A drum pump needs a strainer at its foot to keep dirt out of its valves.

- It fits on the foot valve. Below the valve's 35 mm shoulder, an M33 × 1.5 external thread runs from 2.5 to 10 mm. The valve's open end, 28 mm across with a 14 mm inlet, hangs 19 mm below the shoulder.
- The valve's ball lifts 4.4 mm, so anything that size could jam it.
- It must pass through a G2 bung thread, 56.6 mm inside.
- The user takes it off and puts it on by hand, with oily fingers, whenever the pump is parked.
- A separate slotted disc, 2 mm thick, closes the bottom.
- Flow is up to 18 L/min, and thick oil must not starve the pump.
- It stands in oil all the time.
- Yearly need: 3,000.

The strainer is a cone, 39 mm across at the neck and 50 mm at the foot, and 33 mm high. The wide foot gives slot area and something to grip, and it still clears the bung by more than 6 mm.

Its wall has 80 slots of 2 × 2.6 mm. They stop anything near the valve's 4.4 mm lift. Together they open 416 mm², 2.7 times the 14 mm inlet, before the floor's slots are counted.

Polypropylene resists oil and is cheap to mould. Four slides form the slots, each drawing one quarter straight out, so all the slots in a quarter are parallel. The wall is 1.8 mm.

The neck has an M33 thread over its top 7.5 mm, tapped after moulding, with at least 3 mm of plastic around it. The bottom is left open so that the core can come out that way, and the separate disc then closes it.

The part in FreeCAD (millimetres):

```python
"""Strainer; z = 0 at its foot, and its neck meets the valve's shoulder at z = 33."""

from math import radians, sin, tan

import FreeCAD as App
import Part
from FreeCAD import Vector

STRAINER_D, STRAINER_TOP_D, STRAINER_H = 50, 39, 33
STRAINER_THREAD = 33
STRAINER_NECK = 25.5


def rectangle(width, height, y):
    x, z = width / 2, height / 2
    return Part.makePolygon(
        [Vector(-x, y, -z), Vector(x, y, -z), Vector(x, y, z), Vector(-x, y, z), Vector(-x, y, -z)]
    )


def strainer_holes():
    """The slots of one quarter, all drawn along -y."""
    depth = 12
    flare = 2 * depth * tan(radians(0.6))
    slot = Part.makeLoft(
        [rectangle(2, 2.6, -14), rectangle(2 + flare, 2.6 + flare, -14 - depth)],
        True,  # solid
        True,  # ruled
    )
    points = []
    for z in range(6, 23, 4):
        r = (STRAINER_D + (STRAINER_TOP_D - STRAINER_D) * z / STRAINER_H) / 2
        points += [(r * sin(radians(a)), z) for a in (-33, -11, 11, 33)]
    return [slot.translated(Vector(x, 0, z)) for x, z in points]


def strainer_inside(z):
    return STRAINER_D - 3.6 + (STRAINER_TOP_D - STRAINER_D) * z / STRAINER_H, z


STRAINER_CONE = [strainer_inside(0), strainer_inside(STRAINER_NECK - 1)]


def strainer_moulding():
    outside = [(STRAINER_D, 0), (STRAINER_TOP_D, STRAINER_H)]
    inside = [*STRAINER_CONE, (STRAINER_THREAD - 1.3, STRAINER_NECK), (STRAINER_THREAD - 1.5, STRAINER_H)]
    points = [Vector(d / 2, 0, z) for d, z in [*outside, *reversed(inside)]]
    profile = Part.Face(Part.makePolygon([*points, points[0]]))
    strainer = profile.revolve(Vector(0, 0, 0), Vector(0, 0, 1), 360)
    holes = strainer_holes()
    for turn in range(0, 360, 90):
        strainer = strainer.cut([hole.rotated(Vector(0, 0, 0), Vector(0, 0, 1), turn) for hole in holes])
    return strainer


result = strainer_moulding().cut(Part.makeCylinder(STRAINER_THREAD / 2, STRAINER_H))
Part.show(result)
```
